- Sliding throttle of a pressure regulator. Its rim shuts against a flat brass roof; depths are below that roof, with the sleeve open.
- Rim at 3.5. Water passes inward over it and up through the roof's opening. Full flow needs 47 mm² downstream, and the gap over the rim must give much more.
- Guide: 14 mm bore from 5.3 to 16.4, with a PTFE seal band.
- Spring: 17.2 to 19 mm diameter, pressing down at 20.1 with only 7.8 to 8.9 N.
- Diaphragm: upper face at 22.3, fold starting at 22 mm diameter; inner bead 16.9 to 18.9 mm, 2 mm high.
- Plate under the bead: 13.55 mm hole, 2 mm thick, top at 23.9. Below it is a space 18 mm wide and 1.6 mm high. It must stay fixed to the sleeve.
- A hub of up to 11 mm stands inside, up to 22.5.
- Inlet pressure, up to 400 kPa above the outlet's, must hardly push the sleeve. With the valve shut, the diaphragm's 378 mm² can press it on the roof at 400 kPa.
- Glycol water, -20 to 120 °C; 50,000 a year.

A spring of about 8 N governs this sleeve, so stray forces have to be small. A square-cut wall would offer the inlet 30 mm², or 12 N at 400 kPa. The bore is therefore bevelled at the rim to a 0.15 mm land: 6.5 mm² and at most 2.6 N. With the valve shut the land bears up to 0.4 x 378 = 151 N, or 23 MPa, which stainless steel takes.

The outside is ground to 13.95 mm for the 14 mm guide and a low-drag seal. Open, the rim gives π x 13.95 x 3.5 = 153 mm²; the 12.5 mm bore clears the hub.

A 22 mm flange, 2.2 mm thick, takes the spring above and the diaphragm below. Under it a 16 mm step, 1.6 mm long, sets the plate's distance, so the 2 mm bead is squeezed by a fixed 0.4 mm.

The tail's wall is 0.5 mm, thin enough to roll out to 15 mm under the plate. 304 is ductile enough for that. The rest is turned.

The model, in FreeCAD:

```python
"""Regulator sleeve. Its flange takes the diaphragm's thrust. Its ground rim is sharp, so that the inlet's pressure pushes it with 2.6 N at most, and enters the seal under a fitting cone.
Z points up from the flange's lower face, which lies 22.3 below the roof with the sleeve open. Names that end in _Z are heights above the valve's base."""

import FreeCAD as App
import Part
from FreeCAD import Vector

PLAY = 0.1
TRAVEL = 3.5
ROOF_Z = 33.5
SLEEVE_D, SLEEVE_BORE, RIM_LAND, FLANGE_T, STEP_D, TAIL_D = 14, 12.5, 0.15, 2.2, 16, 13.5
SLEEVE_STAKE = (15, 0.4)  # diameter and height of the sleeve's tail, rolled over after fitting
CLAMP_Z = 11.2
FOLD_D = (22, 30)
FOLD_R = 0.3
BEAD_GAP = 1.6
PLATE_T = 2


def section(outline):
    """The half section of a turned shape, in the XZ plane."""
    points = [Vector(d / 2, 0, z) for d, z in outline]
    return Part.Face(Part.makePolygon(points + points[:1]))


def turn(outline):
    """A solid of revolution about Z; its ends are flat."""
    ends = [(0, z) for d, z in (outline[-1], outline[0]) if d]
    return section(outline + ends).revolve(Vector(0, 0, 0), Vector(0, 0, 1), 360)


SLEEVE_OD, SLEEVE_L, TAIL_L = SLEEVE_D - PLAY / 2, ROOF_Z - TRAVEL - CLAMP_Z, BEAD_GAP + PLATE_T
SLEEVE_TOP = [(SLEEVE_OD, SLEEVE_L), (SLEEVE_OD, FLANGE_T), (FOLD_D[0] - 2 * PLAY, FLANGE_T), (FOLD_D[0], FLANGE_T - PLAY)]
SLEEVE_FOOT = [(TAIL_D, -BEAD_GAP), (STEP_D, -BEAD_GAP), (STEP_D, 0), (FOLD_D[0] - 2 * FOLD_R, 0), (FOLD_D[0], FOLD_R)]
SLEEVE_HEAD = [(SLEEVE_STAKE[0], -TAIL_L - SLEEVE_STAKE[1]), (SLEEVE_STAKE[0], -TAIL_L), (TAIL_D, -TAIL_L)]
SLEEVE_HOLE = [(SLEEVE_OD - 2 * RIM_LAND, SLEEVE_L), (SLEEVE_BORE, SLEEVE_L - 0.6), (SLEEVE_BORE, -TAIL_L - 2)]

sleeve = turn(SLEEVE_TOP + (SLEEVE_HEAD + SLEEVE_FOOT)[::-1])
sleeve = sleeve.cut(turn(SLEEVE_HOLE))

result = sleeve
Part.show(result)
```
